An encoder rides on the end of a motor's shaft, and something must keep its body from turning without forcing its small bearings.

In one plane square to the axis, with the axis as datum, the motor offers two M3 threads at (±35, 0), and the encoder two at (0, ±21.5). The encoder's 18 mm shaft comes through the middle. The space round it is 87 across. The shaft may run out by 0.05 and moves lengthways by about 0.2 as the motor warms; the force on the encoder should stay under 10 N for that run-out. Round the axis the link must be as stiff as possible, since any twist is an angle error, and it may have no play. The air reaches 90 °C. Yearly need: 3,000.

Sliding pins would have play, so the link is a flat spring: 0.5 mm stainless spring steel, laser-cut from hard strip in one piece, with nothing to bend.

The frame is 66 × 44. Slots along its four sides leave struts 1 mm wide, and each screw ear sits in the middle of one. The end struts give in x, the side struts in y, and all of them give along the axis. To twist, they would have to stretch lengthways, so the plate is stiff that way.

The end struts are the shorter: four half-lengths of about 14.7 mm give 4 × 12EI/L³ = 120 N/mm. A run-out of 0.05 then puts 6 N on the encoder. The ears have a radius of 4 and blend into the struts with small fillets. The middle hole is 20, 1 mm clear of the shaft.

The part in CadQuery (millimetres):

```python
"""Torque plate. Struts at the ends give one way and struts at the sides the other: 120 N/mm at most across the axis, soft along it, and 3,900 N m/rad round it."""

import math
import cadquery as cq

CLEARANCE = {2.5: 2.9, 3: 3.4, 4: 4.5, 5: 5.5, 6: 6.4}
POST_AT = 35
FLEX_T, FLEX_FRAME, FLEX_HOLE, FLEX_EAR, FLEX_SCREW = 0.5, (66, 44), 20, 4, 21.5
FLEX_STRUT, FLEX_END_SLOT, FLEX_SIDE_SLOT, FLEX_R = 1, (2.5, 36), (50, 4.5), 1


def polar(radius, angle):
    return radius * math.cos(math.radians(angle)), radius * math.sin(math.radians(angle))


def circle_of(diameter, count, start=0):
    return [polar(diameter / 2, start + 360 * i / count) for i in range(count)]


POSTS = circle_of(2 * POST_AT, 2)
FLEX_SCREWS = circle_of(2 * FLEX_SCREW, 2, 90)

slots = (
    cq.Workplane("XY")
    .pushPoints(circle_of(FLEX_FRAME[0] - FLEX_END_SLOT[0] - 2 * FLEX_STRUT, 2))
    .rect(*FLEX_END_SLOT)
    .pushPoints(circle_of(FLEX_FRAME[1] - FLEX_SIDE_SLOT[1] - 2 * FLEX_STRUT, 2, 90))
    .rect(*FLEX_SIDE_SLOT)
    .extrude(FLEX_T)
    .edges("|Z")
    .fillet(FLEX_R)
)
ears = cq.Workplane("XY").pushPoints(POSTS + FLEX_SCREWS).circle(FLEX_EAR).extrude(FLEX_T)

plate = (
    cq.Workplane("XY")
    .rect(*FLEX_FRAME)
    .extrude(FLEX_T)
    .edges("|Z")
    .fillet(FLEX_R + FLEX_STRUT)
    .cut(slots)
    .union(ears)
)
plate = (
    plate.edges("|Z")
    .filter(lambda e: any(math.dist((e.Center().x, e.Center().y), ear) < FLEX_EAR + 0.1
                          and min(abs(e.Center().x - ear[0]), abs(e.Center().y - ear[1])) > 0.1
                          for ear in POSTS + FLEX_SCREWS))
    .fillet(FLEX_R / 2)
)

result = (
    plate.faces(">Z")
    .workplane(origin=(0, 0, 0))
    .hole(FLEX_HOLE)
    .pushPoints(POSTS + FLEX_SCREWS)
    .hole(CLEARANCE[3])
)
```
